Between a robot joint's housing and the link that it turns there is a 1 mm gap, which must keep out disinfectant and dust. Your part closes it.

All sizes are diameters about the joint's axis. The housing ends in a flat machined face from 115.2 to 120. The link's end face runs from 104 to 113. A rubber band is stretched round the link, from 113 to about 118, and its end is squeezed lengthwise toward the housing. A 104 mm spigot passes through the middle.

The joint turns at up to 180°/s, one full turn each way. Nobody greases it. Nothing should stand out past the housing's 120. Three joints per robot, so six pieces a year.

Rubber straight on metal would drag and wear, so a slippery face has to lie between them. PTFE runs dry and disinfectant doesn't harm it. At a radius of 59 mm the speed is only 0.19 m/s.

The part is a flat ring, knife cut from 0.8 mm sheet, since PTFE gives off poisonous fumes under a laser. That thickness leaves 0.2 mm of the 1 mm gap free. The link itself therefore never rubs, and only the soft band presses the ring against the housing. The band also grips the ring and takes it round, so sliding happens on the machined face.

The outside is 119 mm, 0.5 mm a side inside the housing's 120, and covers 1.9 mm of its 2.4 mm wide face. The bore is 104.3 mm. It clears the spigot by 0.15 mm a side, which keeps the ring centred without gripping. But with that play a ring of the housing's full 120 mm could shift and stand 0.15 mm out past it on one side. At 119 mm it stays at least 0.35 mm inside, and still reaches past the band's 118 all round.

CAD program (build123d, mm):

```python
"""Large slide ring."""

from types import SimpleNamespace as Sizes
from build123d import *

SEAM = 1
BOARD_T = 1.6
STAR_T = 1.5
SLIDE_T = 0.8
OUTPUT_RING_T = 5
OUTPUT_RING_GAP = 1.4
THRUST_T = 1
FRICTION_T = 0.5
PRESSURE_T = 0.8
SHIM_T = 0.3
HUB_L = 5
LARGE = Sizes(
    name="Large", rated=130, peak=157, d=120, end=61, branch_d=116, branch=76, rim=44, cap=68, cap_d=108, band=12.5, radial=6.5, step_d=113, socket=104, socket_depth=12, screw=4,
    gear_d=115, gear_flange=9, gear_pcd=102, gear_n=12, body_d=90, body=27.5, gear_out=21, gear_l=55.5, bore=29, shaft_d=35,
    out_d=76, out_pcd=57, in_d=42, in_pcd=35.5, gear_screw=16, out_screw=12, radial_screw=12, pin=12, pin_depth=8,
    stator_d=85, stack=23, winding=5.5, gap_d=63, rotor_bore=51, winding_d=82, stack_past=-1, rotor_screw=50, rear=-23,
    bearing=(50, 62, 6), preload=(56, 61.6, 0.5, 1), thrust=25, tube_bearing=(20, 27, 4), tube_wall=1.5, room_d=110, plate_d=100, post_r=46, post=15,
    star_d=78, star_root=60, wave=(46, 58, 0.6, 1.4), squeeze=150, hub_flats=43.5, motor_ring=(44, 56), output_ring=45, head_r=18.4, way=(49.5, 28, 14, -44), shift=0,
    coil=(14, 16, 28), coil_watts=(12, 1), brake_pin=(5, 20), brake_r=37, brake_angle=180, brake_ears=16,
    amps=21, wire=2.5, bus=2.5, phase_wire=2.8, lead_r=45, lead_hole=7.5, lead_angle=257, edge_r=52.7, loop=19,
    plug=23, plug_in=10, plug_z=2.6, phase_z=4.1, power_pitch=5, phase_pitch=6.2, notch=5.5, bus_ports=((38, -6), (10, 43)), brake_port=(38, 212),
    branch_port=((48, 12.5), -35), tube_port=((-27.5, 17.5), 215), plus_side=-1, motor_port=(50, -45))
SMALL = Sizes(
    name="Small", rated=14, peak=28, d=78, end=50, branch_d=76, branch=49, rim=29.5, cap=52, cap_d=70, band=9.5, radial=4.5, step_d=73, socket=66, socket_depth=10, screw=3,
    gear_d=74, gear_flange=7, gear_pcd=64, gear_n=8, body_d=54, body=26, gear_out=19, gear_l=52.5, bore=14, shaft_d=18,
    out_d=45, out_pcd=34, in_d=27, in_pcd=20.5, gear_screw=12, out_screw=10, radial_screw=10, pin=8, pin_depth=5,
    stator_d=50, stack=14, winding=3.5, gap_d=37, rotor_bore=30, winding_d=48, stack_past=2, rotor_screw=35, rear=-17,
    bearing=(25, 32, 4), preload=(27.5, 31.6, 0.25, 1), thrust=12, tube_bearing=(10, 15, 4), tube_wall=1, room_d=71, plate_d=66, post_r=29.5, post=10,
    star_d=51.5, star_root=36, wave=(29, 34.6, 0.3, 1.4), squeeze=30, hub_flats=27, motor_ring=(27, 35), output_ring=30, head_r=11.2, way=(32.5, 22, 8, -28), shift=0,
    coil=(11, 12, 20), coil_watts=(8, 0.6), brake_pin=(4, 14), brake_r=24.7, brake_angle=58, brake_ears=20,
    amps=4, wire=1.6, bus=2, phase_wire=1.2, lead_r=29, lead_hole=4.5, lead_angle=145, edge_r=34.2, loop=14,
    plug=8, plug_in=0, plug_z=1, phase_z=1, power_pitch=2, phase_pitch=2, notch=4.2, bus_ports=((21, -7), (2, -21)), brake_port=(23, 208),
    branch_port=((31.8, 10), 0), tube_port=((0, 17.2), 270), plus_side=1, motor_port=(32.2, 0))
PLATE_FLANGE = 3
PLATE_BOSS = 1
PLATE_LIP = 1
LOWER_POST = 12
for j in (LARGE, SMALL):
    j.out = j.end + SEAM  # the gear's output face
    j.seat = j.out - j.gear_out
    j.input = j.out + 1 - j.gear_l
    j.stack_top = j.input + j.stack_past
    j.collar = max(j.input + 2.5, j.stack_top + 1.5)  # the rotor shaft's end at the gear
    j.lip = j.rear - j.bearing[2] - j.preload[3]  # the preload washer's seat in the end plate
    j.shelf = j.lip - PLATE_LIP + PLATE_BOSS + PLATE_FLANGE  # the end plate's seat
    j.tail = j.lip - PLATE_LIP - 0.5  # the rotor shaft's end
    j.star = j.tail - THRUST_T - FRICTION_T - STAR_T  # the brake ring's far face
    j.pressure = j.star - FRICTION_T - PRESSURE_T  # the pressure plate's far face
    j.spring = j.pressure - j.wave[3] - SHIM_T  # the hub's flange
    j.hub = j.tail - THRUST_T - HUB_L  # the seat of the rotor's screws
    j.board = j.shelf - PLATE_FLANGE - LOWER_POST
    j.tube_end = j.board - BOARD_T - OUTPUT_RING_GAP - OUTPUT_RING_T
    j.boss = j.board - BOARD_T - j.post  # the cap's screw bosses
UP = (Align.CENTER, Align.CENTER, Align.MIN)


def make_ring(bore, d, height):
    with BuildPart() as ring:
        Cylinder(d / 2, height, align=UP)
        Hole(bore / 2)
    return ring.part


j = LARGE

result = make_ring(j.socket + 0.3, j.d - 1, SLIDE_T)  # 0.5 a side inside the housing, more than the bore's play
```
